A removable base for a robot's control units, wired on the bench and then lowered into a steel enclosure. 15 a year. Datum: the enclosure's centre, x across.

- Opening: 276 × 476 mm. Two lock lugs reach in to x = 126, within y = ±17.
- Fitted after the tray, above it: the filter fan in the rear wall, which reaches in to y = 205 within x = ±45.5, and the lock's keeper, which is screwed on the lugs and reaches in to x = 90 within y = ±20.
- Support: four bosses, 8.5 mm high above the enclosure's floor, M6 threads at (±126, ±200).
- Units, 3.4 kg in all, with 3 mm ears and M4 screws. Screw positions as x, x / y: −112, 42 / −130; 65, 115 / −130; −112, 2 / −20; 13, 117 / −20; −112, 72 / 85; −112, 2 / 180; 35.5, 94.5 / 180; 28, 92 / −212; −107, 7 / −211; −112, −58 / 220; 87, 125 / 88.
- Units must be exchangeable with the tray in place.
- Shocks to 3 g; dry inside.

Once the tray is in, nobody can reach under it, so every unit must screw into the tray itself. That sets the thickness. In 5 mm aluminium 5052 an M4 thread has about seven turns, and an M4 × 8 screw through a 3 mm ear ends flush below.

At 3 g the units weigh about 100 N, shared by four M6 screws, so strength does not decide anything here.

The plate is 272 × 472 mm and drops through the opening with 2 mm to spare on each side. The filter fan and the lock's keeper would stand in its way, so they go in after it and come off before it is lifted out. The keeper also covers half of the unit screw at (117, −20); its own two screws free it when that unit is exchanged. A notch at the lock's edge, 12 mm deep and 40 mm long, passes the two lugs with 2 mm beyond their tips and 3 mm at each side.

The outline, the four 6.6 mm holes and the 22 thread holes are laser cut in one set-up, and the small holes are then tapped. It stays flat and bare, as the enclosure is dry.

CAD program (CadQuery, mm):

```python
"""Control tray."""

import cadquery as cq

CLEAR = {3: 3.4, 4: 4.5, 5: 5.5, 6: 6.6, 8: 9, 10: 11, 16: 17}
TRAY_SIZE = (272, 472)
TRAY_T = 5
STRAP_BOLT_X = 126
CONTROL_UNITS = {"Wheel controller": ((-35, -130), (140, 110, 40)), "Safety relay": ((90, -130), (36, 100, 55)),
                 "Network switch": ((-55, -20), (100, 70, 28)), "Rover converter": ((65, -20), (90, 70, 35)),
                 "Rover computer": ((-20, 85), (170, 110, 55)), "Satellite receiver": ((-55, 180), (100, 50, 30)),
                 "Inertial unit": ((65, 180), (45, 45, 25)), "Tilt switch": ((60, -212), (50, 30, 22)),
                 "Laser relay": ((-50, -211), (100, 36, 55)), "Watchdog relay": ((-85, 220), (40, 24, 30)), "Interlock terminals": ((106, 88), (24, 100, 30))}
EAR = 7  # from a unit's side to the screw in its ear
SIDES = (-1, 1)


def corners(w, h, x=0, y=0):
    return [(x + i * w / 2, y + j * h / 2) for i in SIDES for j in SIDES]


def ears(at, size):
    """The two screws of a boxed unit."""
    return [(at[0] + side * (size[0] / 2 + EAR), at[1]) for side in SIDES]


TRAY_SCREWS = corners(2 * STRAP_BOLT_X, 400)


def unit_screws(units):
    return [spot for at, size in units.values() for spot in ears(at, size)]


def mounting_plate(hand, units):
    """It is notched to pass the lock's lugs."""
    notch = (
        cq.Workplane("XY")
        .center(hand * TRAY_SIZE[0] / 2, 0)
        .rect(24, 40)
        .extrude(TRAY_T)
        .edges("|Z")
        .fillet(4)
    )
    return (
        cq.Workplane("XY")
        .rect(*TRAY_SIZE)
        .extrude(TRAY_T)
        .edges("|Z")
        .fillet(8)
        .faces(">Z")
        .workplane(origin=(0, 0, 0))
        .pushPoints(TRAY_SCREWS)
        .hole(CLEAR[6])
        .faces(">Z")
        .workplane(origin=(0, 0, 0))
        .pushPoints(unit_screws(units))
        .hole(4)
        .cut(notch)
    )


result = mounting_plate(1, CONTROL_UNITS)
```
